We need a cover for the terminal box of a flameproof motor, 3,000 a year. Heights count from the box's flat seat.

The box has a machined rim, 104.91 × 69.91 with corners of radius 23.955, standing 17 high with a 1 mm chamfer on top. An O-ring of 2 mm cord lies round its foot. Four M5 threads sit in the seat on 105 × 70, centred on the rim. Terminal studs reach 39 mm up, with lead loops above them. Keep the top below 70 mm.

The joint with the rim must be at least 12.5 long, and its gap never above 0.15 with the lid pushed to one side; we can hold each face to ±0.015. The box is tested at 10.5 bar. It stands outdoors or in wet rooms, and electricians open it with a hex key.

The rim already offers a joint along its height, so the lid is a hood with a milled mouth of 105 × 70, corners R24. Play is 0.09, and 0.15 with all faces at their limits. A 2.7 chamfer at the mouth leads the lid on and squeezes the O-ring by a fifth; 13.3 of flame path remains above it.

Grey iron, sand cast over a core, gives the closed shape with 1.5° draft. The roof is 6 thick. As a flat clamped plate 84 wide it would see 0.43 × 1.05 × 84²/6² = 88 MPa, and its crown helps. It stands 60 high, with 54 inside for the leads.

Pressure out to the ring lifts with about 8 kN, 2 kN a screw. The room's corners are rounded to R41, which leaves solid iron for four M5 holes outside the joint. Counterbores 10 wide sink the heads, down to 40 above the seat. Cut edges are broken 0.3.

The model, in CadQuery:

```python
"""Lid."""

import math

import cadquery as cq

DRAFT = 1.5
CLEAR = {2.5: 2.9, 4: 4.5, 5: 5.5, 6: 6.6}
EDGE_BREAK = 0.3  # chamfer on those cut edges of the castings that a hand meets
LID_SCREWS = (105, 70)
MOUTH = (105, 70, 24)
RIM_H = 17
LID, LID_BULGE, LID_CORNER, LID_EDGE, LID_WALL = (123, 94), (1.5, 3.5), 9, 2.5, 6
DOME_X, DOME_H, DOME_R = -9, 60, (200, 450)
LID_ROOM, MOUTH_DEPTH = (113, 86, 41), RIM_H + 1
LID_SCREW_SEAT, LID_RECESS_D = 40, 10
LID_LEAD = 2.7  # this chamfer leads the lid onto the rim and squeezes its O-ring by a fifth


def rounded_rect(length, width, radius):
    return cq.Sketch().rect(length, width).vertices().fillet(radius)


def lid_outline():
    x, y = LID[0] / 2, LID[1] / 2
    return (
        cq.Sketch()
        .arc((x, -y), (x + LID_BULGE[0], 0.0), (x, y))
        .arc((x, y), (0.0, y + LID_BULGE[1]), (-x, y))
        .arc((-x, y), (-x - LID_BULGE[0], 0.0), (-x, -y))
        .arc((-x, -y), (0.0, -y - LID_BULGE[1]), (x, -y))
        .assemble()
        .vertices()
        .fillet(LID_CORNER)
    )


def dome(inset):
    """The crown of the lid, a barrel that is curved more along the motor than across it."""
    along, across = (r - inset for r in DOME_R)
    half = LID[0] / 2
    end = along - across + math.sqrt(across**2 - half**2)  # radius at the ends of the barrel
    return (
        cq.Workplane("XY", origin=(DOME_X, 0, DOME_H - DOME_R[0]))
        .moveTo(0, -half)
        .lineTo(-end, -half)
        .threePointArc((-along, 0), (-end, half))
        .lineTo(0, half)
        .close()
        .revolve(360, (0, 0, 0), (0, 1, 0))
    )


def lid_body():
    return (
        cq.Workplane("XY")
        .placeSketch(lid_outline())
        .extrude(DOME_H + 1, taper=DRAFT)
        .intersect(dome(0))
        .faces(">Z")
        .edges()
        .fillet(LID_EDGE)
    )


def lid_room():
    return (
        cq.Workplane("XY", origin=(0, 0, MOUTH_DEPTH))
        .placeSketch(rounded_rect(*LID_ROOM))
        .extrude(DOME_H, taper=DRAFT)
        .intersect(dome(LID_WALL))
        .faces(">Z")
        .edges()
        .fillet(4)
    )


mouth = cq.Workplane("XY").placeSketch(rounded_rect(*MOUTH)).extrude(MOUTH_DEPTH)
lid = lid_body().cut(lid_room()).cut(mouth)
lid = lid.newObject(lid.faces("<Z").val().innerWires()[0].Edges()).chamfer(LID_LEAD)
lid = (
    lid.copyWorkplane(cq.Workplane("XY", origin=(0, 0, DOME_H)))
    .rect(*LID_SCREWS, forConstruction=True)
    .vertices()
    .cboreHole(CLEAR[5], LID_RECESS_D, DOME_H - LID_SCREW_SEAT)
)

outer_edges = lid.faces("<Z").val().outerWire().Edges()
screw_mouths = [e for wire in lid.faces(">Z").val().innerWires() for e in wire.Edges()]
lid = lid.newObject(outer_edges + screw_mouths).chamfer(EDGE_BREAK)

result = lid
```
